Chassis of a flying ball's core, spinning at 3,600 rpm; it must brake the propeller's 2.2 mN m reaction by air drag and add lift. Datum: ball centre, z up, bearings from +x.

- Axle: 2 mm, with a diamond knurl 8 mm long and 0.1 mm high where it sits in the chassis; its 4 mm collar bears from below at z = -2.1.
- Motor: 7 x 20 mm can, 3.5 g, shaft down, front at z = -1.1, 6.4 from the axis at 217°. Its 3.9 mm pinion works below. It needs cooling air.
- Cell: 7.5 x 17 x 20, 5 g, foot at z = -1.1, 2.4 to 9.9 from the axis toward 27°, with a foam pad 1.15 thick outside.
- Cap: 27 across, seated at z = 12.8; screws at radius 11.2, 117° and 297°, down to z = 9.2; 1.3 mm key at 236°.
- LED strip: 3 x 0.15, upright at radius 39, 180°; three 0.4 mm wires lead inward.
- Propeller: radius 35, below z = -2.8.
- Cage: inner radius 43.3.

Falls 1.5 m. 300,000 yearly.

One PP moulding, parted along the vanes, carries everything. Six vanes 0.78 mm thick leave the drum at 56° and flatten toward a ring 80 mm across, which stays 3.2 mm inside the cage.

The drum's wall is 0.8 mm and its floor 1 mm. The axle is pressed into a boss whose bore narrows to 1.9 mm and keeps that for its last 2.8 mm. The axle's knurl bites into the bore and holds the drum on the collar when the ball falls on its top. The motor's seat is only 2.5 mm high, to set the gears' distance; above it three crush ribs hold the can, so air from twelve vents reaches it.

The spin throws the cell outward with 0.005 x 0.00615 x 377² = 4.4 N. A wall up to z = 18.5, tied to the drum, backs its pad, and another wall screens the cell from the motor.

The strip springs from outside into a slot of 0.6 x 3.3 mm behind a 2.2 mm mouth. The tab round it has ramped sides, to glance off a squeezed cage. Pegs lead the wires along one vane to a notch in the rim.

The part in build123d (millimetres):

```python
"""Vaned drum."""

import math
from functools import cache
from build123d import *

WALL, DRAFT, DEEP_DRAFT, LEAD_IN = 0.75, 0.6, 1, 0.3
CRUSH = 0.1  # interference of the small press fits, twice what their core pins scatter
SCREW_L = 5
PILOT_D = 1.1
BOSS_D = 2.8
TIP_ROOM = 0.7
AXLE_D = 2
AXLE_PRESS = CRUSH
AXLE_BOSS_R, AXLE_BOSS_TOP, AXLE_SEAT = 1.85, 7, 2.8
DRUM_R, DRUM_FOOT_R, DRUM_TOP, DRUM_BOTTOM, DRUM_WALL = 14.45, 14.05, 13.8, -2.1, 0.8
FLOOR_Z = DRUM_BOTTOM + 1
DRUM_VENTS, DRUM_VENT_AT, DRUM_VENT_W, DRUM_VENT_R, DRUM_VENT_TOP = 12, 16, 2, 12.4, 1.6
VANES, VANE_AT, VANE_T, CAMBER = 6, 192, 0.78, 0.04
VANE_ROWS = ((12, 1.5, 12.9, -4.7, 3.6), (15, 1.6, 12.9, -4.8, 3.4), (19, 2.4, 12.6, -5.1, 2.6), (24, 3.5, 11.5, -4.8, 1.4),
             (29, 4.9, 9.4, -3.8, 0.2), (34, 6.7, 5.9, -2.2, -0.8), (37.5, 8.3, 2.2, -0.6, -1.0), (40.5, 9.4, -0.4, 0.6, -1.0))
SHUT_OFF = 4  # slope of faces where the mould's halves meet
RING_R, RING_BORE_R, RING_TOP, RING_BOTTOM = 40.1, 39.1, 1.1, -1.7
HOLDER_W, HOLDER_BORE_R, HOLDER_BOTTOM, HOLDER_RAMP = 6.4, 37.2, -9, 0.9  # flush with the ring, 3.2 inside the cage's screw wells
HOLDER_SLOT, HOLDER_MOUTH = (0.6, 3.3), 2.2  # the strip is sprung in from outside, behind two lips
WIRE_PEGS, WIRE_PEG_D = ((17.5, -0.6, 13.6), (27, 1.0, 11.2), (35.5, 3.6, 5.2)), 1.1  # x, y and top, on the first vane
WIRE_STOPS = ((24.5, 3.0, 12.7), (31.5, 5.1, 9.0))
WIRE_NOTCH_AT, WIRE_NOTCH_Z, NOTCH_W = 187, 11.5, 1.6
KEY_AT = 236
HEAD_AT = 27
CAP_BOTTOM = 12.8
CAP_SCREW_R, CAP_SCREW_GRIP = 11.2, 1.4
MOTOR_D = 7
MOTOR_AT, MOTOR_SEAT_D, MOTOR_SEAT_H, PINION_PASS_D = 217, 7.1, 2.5, 4.8  # the seat sets the mesh
CRUSH_RIBS, CRUSH_RIB, MOTOR_GRIP, MOTOR_PRESS = 3, (1.8, 0.9), 10, 0.16  # between them the can stands in the air
MODULE = 0.4
PINION_TEETH = 7
GEAR_TEETH = 25
CENTRES = MODULE * (PINION_TEETH + GEAR_TEETH) / 2
CELL_T = 7.5
CELL_W = 17
CELL_H = 20
CELL_IN, CELL_PLAY = 2.4, 0.3  # the cell balances the motor and the strip about the axle
CRADLE_TOP, CRADLE_SIDE_TOP, CRADLE_TIE_TOP, CRADLE_W = 18, 10, 12, 10
PAD_SIZE = (6.5, 17, 1.5)
PAD_SQUEEZE = 0.35
STRIP_T = 0.15
STRIP_R = 39


def tan(degrees):
    return math.tan(math.radians(degrees))


def turned(*outlines):
    """Outlines of (r, z) revolved about the axle."""
    with BuildPart() as body:
        for outline in outlines:
            with BuildSketch(Plane.XZ):
                with BuildLine():
                    Polyline(*outline, close=True)
                make_face()
            revolve(axis=Axis.Z)
    return body.part


def post(r, tip, root, draft=DRAFT):
    """A drafted boss or core pin: radius r at the height tip, growing toward root."""
    return turned([(0, tip), (r, tip), (r + abs(root - tip) * tan(draft), root), (0, root)])


def bore(d, mouth, end, seat=None, draft=DRAFT):
    """A hole with a lead-in at its mouth: parallel, or only over the length seat at its end and drafted from there."""
    way = math.copysign(1, end - mouth)
    wide = d / 2 + (abs(end - mouth) - seat) * tan(draft) if seat else d / 2
    knee = [(d / 2, end - way * seat)] if seat else []
    return turned([(0, mouth), (wide + LEAD_IN * 0.7, mouth), (wide, mouth + way * LEAD_IN), *knee, (d / 2, end), (0, end)])


def pilot(mouth, end):
    """The drafted hole that a tapping screw cuts its thread in."""
    return post(PILOT_D / 2 - abs(end - mouth) / 2 * tan(DRAFT), end, mouth)


def block(length, width, tip, root, draft=DRAFT):
    """A drafted rib or lug: length by width at the height tip, growing toward root."""
    grown = 2 * abs(root - tip) * tan(draft)
    with BuildPart() as body:
        with BuildSketch(Plane.XY.offset(root)):
            Rectangle(length + grown, width + grown)
        extrude(amount=abs(tip - root), dir=(0, 0, math.copysign(1, tip - root)), taper=draft)
    return body.part


def pair(r, start=0):
    """Two places opposite each other at radius r, the first start degrees on from the cell's bearing."""
    return PolarLocations(r, 2, HEAD_AT + start)


def camber_line(row, past=0.0, lift=0.0):
    """Leading edge, middle and trailing edge of a blade section as (y, z), drawn on by past and raised by lift."""
    _, y0, z0, y1, z1 = row
    rise = CAMBER * ((y1 - y0) ** 2 + (z1 - z0) ** 2) / abs(y1 - y0)
    more = past / abs(y1 - y0)
    return [(y0 + u * (y1 - y0), z0 + u * (z1 - z0) + 4 * u * (1 - u) * rise + lift) for u in (-more, 0.5, 1 + more)]


def blade(rows, thickness):
    """A cambered, twisted blade along +x."""
    with BuildPart() as body:
        for inner, row, outer in zip((rows[0], *rows), rows, (*rows[1:], rows[-1])):
            pitch = (row[4] - row[2]) / (row[3] - row[1])
            droop = (outer[2] - inner[2] - pitch * (outer[1] - inner[1])) / (outer[0] - inner[0])
            half = thickness / 2 * math.hypot(1, pitch, 0.8 * droop)
            back, face = camber_line(row, lift=half), camber_line(row, -2 * half * tan(SHUT_OFF), -half)
            with BuildSketch(Plane.YZ.offset(row[0])):
                with BuildLine():
                    ThreePointArc(*back)
                    Line(back[2], face[2])
                    ThreePointArc(*face[::-1])
                    Line(face[0], back[0])
                make_face()
        loft()
    return body.part


def over_blade(row, top, past, lift=0.0):
    """The outline that stands on a blade section and widens up to the height top."""
    lead, middle, trail = camber_line(row, past, lift)
    way = math.copysign(tan(SHUT_OFF), lead[0] - trail[0])
    with BuildSketch(Plane.YZ.offset(row[0])) as outline:
        with BuildLine():
            ThreePointArc(lead, middle, trail)
            Polyline(trail, (trail[0] - way * (top - trail[1]), top), (lead[0] + way * (top - lead[1]), top), lead)
        make_face()
    return outline.sketch


def vent_wedge(width, r, tip, root, outside):
    """A vent on +x that opens toward the height root and runs out at tip; its back slopes in from there to r."""
    with BuildPart() as wedge:
        with BuildSketch(Plane.XZ):
            with BuildLine():
                Polyline((r, root), (outside + 2, root), (outside + 2, tip), (outside - WALL - 0.3, tip), close=True)
            make_face()
        extrude(amount=width, both=True)
        add(block(4 * outside, width - 0.2, tip, root, 3), mode=Mode.INTERSECT)
    return wedge.part


def drum_vent():
    return vent_wedge(DRUM_VENT_W, DRUM_VENT_R, DRUM_VENT_TOP, DRUM_BOTTOM - 0.5, DRUM_FOOT_R)


def rim_notches():
    """Seats for the cap's key and for the strip's wires."""
    with BuildPart() as notches:
        for angle, z in ((KEY_AT, CAP_BOTTOM - 0.2), (WIRE_NOTCH_AT, WIRE_NOTCH_Z)):
            with PolarLocations(DRUM_R - WALL / 2, 1, angle):
                add(block(2, NOTCH_W, z, DRUM_TOP + 1, 3))
    return notches.part


def on_vane(x, y):
    """The point of the first vane's camber surface over x, y in the vane's own frame."""
    a, b = next((a, b) for a, b in zip(VANE_ROWS, VANE_ROWS[1:]) if x <= b[0])
    row = [p + (q - p) * (x - a[0]) / (b[0] - a[0]) for p, q in zip(a, b)]
    lead, middle, trail = camber_line(row)
    u = (y - lead[0]) / (trail[0] - lead[0])
    return Vector(x, y, lead[1] * (1 - u) * (1 - 2 * u) + 4 * middle[1] * u * (1 - u) + trail[1] * u * (2 * u - 1))


def vane_plane(x, y):
    along, across = on_vane(x + 0.5, y) - on_vane(x - 0.5, y), on_vane(x, y + 0.5) - on_vane(x, y - 0.5)
    return Plane(on_vane(x, y), x_dir=along, z_dir=along.cross(across))


def wire_peg(x, y, top):
    with BuildPart() as peg:
        with Locations((x, y)):
            add(post(WIRE_PEG_D / 2, top, top - 6, 1))
        split(bisect_by=vane_plane(x, y), keep=Keep.TOP)
    return peg.part


def cell_frame():
    """Its +x runs from the axle through the cell."""
    return PolarLocations(0, 1, HEAD_AT)


def holder():
    """A tab under the ring, on -x; its sides are ramps, so that it glances off a squeezed cage."""
    outer, half = RING_R - 0.05, HOLDER_W / 2
    with BuildPart() as tab:
        with BuildSketch(Plane.XY.offset(RING_TOP)):
            with BuildLine():
                Polyline((-HOLDER_BORE_R, half), (HOLDER_RAMP - outer, half), (-outer, half - HOLDER_RAMP), (-outer, HOLDER_RAMP - half),
                         (HOLDER_RAMP - outer, -half), (-HOLDER_BORE_R, -half), close=True)
            make_face()
        extrude(amount=RING_TOP - HOLDER_BOTTOM, dir=(0, 0, -1), taper=DRAFT)
    return tab.part


def holder_slot():
    with BuildPart() as slot:
        with Locations((HOLDER_SLOT[0] / 2 - STRIP_R - STRIP_T / 2, 0)):
            add(block(*HOLDER_SLOT, RING_TOP, HOLDER_BOTTOM))
        with Locations((-RING_R, 0)):
            add(block(2 * (RING_R - STRIP_R), HOLDER_MOUTH, RING_TOP, HOLDER_BOTTOM))
    return slot.part


def cradle():
    """Walls round the cell, on +x. The inner one screens it from axle and motor, the outer one backs the whole pad against the spin's 4 N."""
    outer = CELL_IN + CELL_T + PAD_SIZE[2] - PAD_SQUEEZE
    with BuildPart() as walls:
        with Locations((outer + WALL / 2, 0)):
            add(block(WALL, PAD_SIZE[0], CRADLE_TOP + 0.5, FLOOR_Z))
        with Locations((outer - 0.5, 0)):
            add(block(1, CELL_W, CRADLE_TOP, CRADLE_TOP + 0.5, 30), mode=Mode.SUBTRACT)
        with Locations(((outer + DRUM_R - 0.3) / 2, 0)):
            add(block(DRUM_R - outer - 1.3, WALL, CRADLE_TIE_TOP, FLOOR_Z))
        with Locations((CELL_IN - WALL / 2 - 0.2, 0)):
            add(block(WALL, CRADLE_W, FLOOR_Z + CELL_H + 0.3, FLOOR_Z))
        with Locations((CELL_IN + CELL_T / 2, 0)), GridLocations(0, CELL_W + CELL_PLAY + WALL + 0.2, 1, 2):
            add(block(3, WALL, CRADLE_SIDE_TOP, FLOOR_Z))
    return walls.part


def axle_seat():
    return bore(AXLE_D - AXLE_PRESS, DRUM_BOTTOM, AXLE_BOSS_TOP, AXLE_SEAT)


DRUM_PILOT_Z = CAP_BOTTOM + CAP_SCREW_GRIP - SCREW_L - TIP_ROOM


@cache
def make_drum():
    with BuildPart() as vane:
        add(blade(VANE_ROWS, VANE_T))
        add(post((RING_R + RING_BORE_R) / 2, DRUM_TOP + 2, DRUM_BOTTOM - 2, 0), rotation=(0, 0, 180), mode=Mode.INTERSECT)
    with BuildPart() as pad:  # above each vane the wall is drafted the other way
        extrude(over_blade(VANE_ROWS[0], DRUM_TOP, 0.25, -0.1), amount=4)
        add(post(DRUM_R + 0.06, DRUM_TOP, 0, 1), rotation=(0, 0, 180), mode=Mode.INTERSECT)
    with BuildPart() as drum:
        add(turned([(0, DRUM_BOTTOM), (DRUM_FOOT_R, DRUM_BOTTOM), (DRUM_R, DRUM_TOP), (0, DRUM_TOP)]), rotation=(0, 0, VANE_AT + 30))
        fillet(drum.edges().group_by(Axis.Z)[0], 0.9)
        with PolarLocations(0, VANES, VANE_AT):
            add(pad.part)
            add(vane.part)
        add(turned([(RING_BORE_R, RING_BOTTOM), (RING_R, RING_BOTTOM), (RING_R, RING_TOP), (RING_BORE_R, RING_TOP)]))
        add(turned([(0, FLOOR_Z), (DRUM_FOOT_R - DRUM_WALL - 0.4, FLOOR_Z), (DRUM_FOOT_R - DRUM_WALL, FLOOR_Z + 0.4), (DRUM_R - DRUM_WALL, DRUM_TOP - LEAD_IN),
                    (DRUM_R - DRUM_WALL + 0.15, DRUM_TOP), (0, DRUM_TOP)]), mode=Mode.SUBTRACT)
        with PolarLocations(0, DRUM_VENTS, DRUM_VENT_AT):
            add(drum_vent(), mode=Mode.SUBTRACT)
        add(rim_notches(), mode=Mode.SUBTRACT)

        # Holder for the LED strip, and pegs that lead its wires along a vane
        add(holder())
        add(holder_slot(), mode=Mode.SUBTRACT)
        for x, y, top in WIRE_PEGS + WIRE_STOPS:
            add(wire_peg(x, y, top), rotation=(0, 0, VANE_AT))

        # Axle boss, motor seat with parallel crush ribs, and screw bosses
        add(post(AXLE_BOSS_R, AXLE_BOSS_TOP, FLOOR_Z, DEEP_DRAFT))
        with PolarLocations(CENTRES / 3, 1, MOTOR_AT):
            add(block(1.2, 2, FLOOR_Z + MOTOR_SEAT_H, FLOOR_Z, DEEP_DRAFT))
        with PolarLocations(DRUM_R - 2.2, 1, MOTOR_AT):  # ties the outer rib, which bears the spin's 3 N, to the wall
            add(block(3, CRUSH_RIB[1] - 0.1, FLOOR_Z + MOTOR_GRIP - 0.5, FLOOR_Z))
        with PolarLocations(CENTRES, 1, MOTOR_AT):
            add(post(MOTOR_SEAT_D / 2 + WALL + 0.1, FLOOR_Z + MOTOR_SEAT_H, FLOOR_Z, DEEP_DRAFT))
            add(bore(MOTOR_SEAT_D, FLOOR_Z + MOTOR_SEAT_H, FLOOR_Z), mode=Mode.SUBTRACT)
            with PolarLocations((MOTOR_D + CRUSH_RIB[0]) / 2 - 0.2, CRUSH_RIBS):
                add(block(*CRUSH_RIB, FLOOR_Z + MOTOR_GRIP, FLOOR_Z))
            add(bore(MOTOR_D - MOTOR_PRESS, FLOOR_Z + MOTOR_GRIP, FLOOR_Z), mode=Mode.SUBTRACT)
            add(post(PINION_PASS_D / 2, DRUM_BOTTOM, FLOOR_Z, 3), mode=Mode.SUBTRACT)
        with pair(CAP_SCREW_R + 1.7, 90):
            add(block(1.6, WALL, CAP_BOTTOM - 0.3, FLOOR_Z + 0.1))
        with pair(CAP_SCREW_R, 90):
            add(post(BOSS_D / 2, CAP_BOTTOM, FLOOR_Z, 0.8))
            add(pilot(CAP_BOTTOM, DRUM_PILOT_Z), mode=Mode.SUBTRACT)
            add(post(0.65, DRUM_PILOT_Z - WALL, DRUM_BOTTOM), mode=Mode.SUBTRACT)

        with cell_frame():
            add(cradle())
        add(axle_seat(), mode=Mode.SUBTRACT)
    return drum.part


result = make_drum()
```
